This ring turns with the output of a robot joint and passes 146 N m of tilt, 6.8 kN radially or 15.4 kN axially into crossed rollers, 3 mm across, on a 45 mm circle 2.8 mm above its rear face. A thin gear sleeve, 35.3 mm over its teeth and 35.6 once bent oval, is pushed through from the rear; the outer ring's bore is 45.5 mm up to a height of 5.8, and above it a lip seal runs on 47 mm with its edge at 7.1. At 13.5 mm a toothed ring 47 mm across seats with a 37.5 mm spigot, 1.8 long, and has to be sealed against grease there by an O-ring of 0.5 mm cord, while sixteen M2.5 screws on a 42 mm circle from 0° reach up to 5 mm in. Yearly need: 1,500.

The ring needs a hard raceway but tough threads. 16MnCr5 is turned and tapped soft, carburised except at the threaded end, quenched and ground. Raceway, register, seal diameter, seat face and O-ring rebate are ground in one holding, so the toothed ring runs true to the rollers.

The rear bore is 36 mm, which lets the toothed sleeve through with over 0.3 mm all round, and leaves 2.4 mm of steel behind the raceway's root. Higher up it opens to 37.5 mm for the spigot.

Outside, 44.5 mm runs inside the outer ring. The step to 47 mm comes at 6.1 mm, 0.3 mm above that ring's bore, and its chamfer ends 0.6 mm short of the seal's edge.

The O-ring lies in a rebate 0.65 mm wide and 0.38 mm deep in the front face, squeezed by 24% along the axis, so it passes no edge on its way in. The threads are 5.5 mm deep and end above the raceway.

CAD program (build123d, mm):

```python
"""Bearing inner ring."""

from math import cos, radians, sin, sqrt
from build123d import *

COVER_Z = 4.5
HOUSING_Z = COVER_Z + 13
FLANGE_Z = HOUSING_Z + 16
RING_Z = FLANGE_Z + 2
SHOULDER_Z = RING_Z + 11
SPLINE_Z = SHOULDER_Z + 5
OUTPUT_D = 47  # output pilot, h7
OUTPUT_CIRCLE = 42
OUTPUT_HOLES = 16
M25 = 2.5
M25_PITCH = 0.45
TAP_LEAD = 0.8  # drilled length under a thread
EDGE = 0.2
SPLINE_GLAND_W = 0.65
SPLINE_GLAND_H = 0.38
ROLLER_D = 3
RACE_CIRCLE = 45
RACE_Z = 40.8
RACE_PRELOAD = 0.002  # on each roller, set by the rollers' grade
RACE_DEPTH = (ROLLER_D - RACE_PRELOAD) / sqrt(2)
RACE_GAP, RELIEF_R = 0.5, 0.5  # between the rings, and at the root of each vee
INNER_BORE, INNER_Z, INNER_STEP_Z, INNER_THREAD = 37.5, 38, 44.1, 5.5
RACE_BORE, RACE_BORE_Z = 36, 42.8  # the inner ring is thicker behind its raceway
INNER_H = SPLINE_Z - INNER_Z


def polar(r, angle):
    return r * cos(radians(angle)), r * sin(radians(angle))


def spaced(count, start=0):
    return [start + 360 * k / count for k in range(count)]


def on_circle(d, angles, z=0):
    return [(*polar(d / 2, a), z) for a in angles]


OUTPUT_ANGLES = spaced(OUTPUT_HOLES)


def chamfered(corners):
    """A closed outline from corners (r, z); a third number chamfers that corner."""
    points = []
    for k, (r, z, *size) in enumerate(corners):
        for other in (corners[k - 1], corners[(k + 1) % len(corners)]) if size else ():
            way = Vector(other[0] - r, other[1] - z).normalized() * size[0]
            points.append((r + way.X, z + way.Y))
        if not size:
            points.append((r, z))
    return points


def half_section(corners):
    with BuildSketch(Plane.XZ) as section:
        Polygon(*chamfered(corners), align=None)
    return section.sketch


def vee(side, z):
    """The ends of a raceway's two flanks, from below: side 1 in the outer ring, -1 in the inner."""
    land, relief = (RACE_CIRCLE + side * RACE_GAP) / 2, RACE_CIRCLE / 2 + side * (RACE_DEPTH - RELIEF_R)
    half = [(land, RACE_DEPTH - RACE_GAP / 2), (relief, RELIEF_R)]
    return [(r, z - h) for r, h in half] + [(r, z + h) for r, h in half[::-1]]


def raceway(side, z):
    """The section of the groove: the vee, and the round relief at its root."""
    _, low, high, _ = vee(side, z)
    with BuildSketch(Plane.XZ) as groove:
        Polygon(*[(RACE_CIRCLE / 2, z - RACE_DEPTH), low, high, (RACE_CIRCLE / 2, z + RACE_DEPTH)][::side], align=None)
        with Locations((low[0], z)):
            Circle(RELIEF_R)
    return groove.sketch


INNER_LAND_R = (RACE_CIRCLE - RACE_GAP) / 2
INNER_BORE_H = RACE_BORE_Z + (INNER_BORE - RACE_BORE) / 2 - INNER_Z
REBATE_R, REBATE_FLOOR = INNER_BORE / 2 + SPLINE_GLAND_W, INNER_H - SPLINE_GLAND_H
INNER_SECTION = [
    (RACE_BORE / 2, 0, EDGE), (INNER_LAND_R, 0, EDGE), (INNER_LAND_R, INNER_STEP_Z - INNER_Z, EDGE), (OUTPUT_D / 2, INNER_STEP_Z - INNER_Z, 2 * EDGE),
    (OUTPUT_D / 2, INNER_H, EDGE), (REBATE_R, INNER_H), (REBATE_R, REBATE_FLOOR), (INNER_BORE / 2, REBATE_FLOOR, EDGE / 2),
    (INNER_BORE / 2, INNER_BORE_H), (RACE_BORE / 2, RACE_BORE_Z - INNER_Z)]

with BuildPart() as ring:
    revolve(half_section(INNER_SECTION), Axis.Z)
    revolve(raceway(-1, RACE_Z - INNER_Z), Axis.Z, mode=Mode.SUBTRACT)
    with Locations(*on_circle(OUTPUT_CIRCLE, OUTPUT_ANGLES, INNER_H)):
        Hole(M25 / 2, INNER_THREAD)
        Hole((M25 - M25_PITCH) / 2, INNER_THREAD + TAP_LEAD)

result = ring.part
```
